A gear shaft in a robot's wrist drive needs support close behind its teeth, well ahead of the plate that carries it. Please design the sleeve that holds its two bearings.

Datum is the stop at the rear of the plate's 35 mm bore; lengths run forward. The bore, in aluminium, is 33 mm long. At the rear sits a ball bearing 17 x 30 x 7 mm. As far forward as possible goes a drawn-cup needle bearing 20 x 26 x 16 mm. The shaft's teeth begin at 62 mm, and the wheel they drive at 63 mm. The tooth force is 2.6 kN, acting at 71 mm.

Another wheel turns alongside and leaves 24 mm from the shaft's centre; the housing wall leaves 22.5 mm. Everything runs in grease. We need 300 a year.

The sleeve is 61 mm long and ends 1 mm short of the shaft's teeth, so the needle bearing sits right behind them. Its middle is then 18 mm from the tooth force and 49 mm from the ball bearing. The needle bearing carries 2.6 x 67.5 / 49.2 = 3.6 kN.

The front 28 mm stands free of the plate. There the load bends the sleeve by about 70 N·m, which gives 24 MPa in a 35 x 26 mm section.

C45 is turned from tube. The outside is 35.05 mm, a press fit in the plate. One bore of 25.98 mm runs through and sizes the needle bearing's thin cup. The rear seat is bored to 30.03 mm, because the plate's grip closes it onto the ball bearing. No flange is needed, since the plate has a stop.

The model, in CadQuery:

```python
"""Bend quill, the sleeve for the two bearings. The datum, the stop in the plate's bore, is at z = 212; forward is -z."""

import cadquery as cq

BEND_TEETH_END = 149
PLATE_Z1 = 212
QUILL_D = 35
NEEDLE_D = 26
BALL_R = 15
BALL_W = 7

pinion_end = BEND_TEETH_END + 1
front, outside = pinion_end + 1, QUILL_D / 2 + 0.025  # pressed into the plate
seat = NEEDLE_D / 2 - 0.01  # N6, which sizes the drawn cup
ball_seat = BALL_R + 0.015  # F7, which the plate's grip closes to the bearing's size

inner, outer = cq.selectors.RadiusNthSelector(0), cq.selectors.RadiusNthSelector(-1)

result = (
    cq.Workplane("XY", origin=(0, 0, front))
    .circle(outside)
    .circle(seat)
    .extrude(PLATE_Z1 - front)
    .faces(">Z")
    .workplane()
    .circle(ball_seat)
    .cutBlind(-BALL_W)
    .faces("<Z").edges(inner).chamfer(0.5)
    .faces("<Z").edges(outer).chamfer(1)
    .faces(">Z").edges(outer).chamfer(0.6)
    .faces(">Z").edges(inner).chamfer(0.3)
)
```
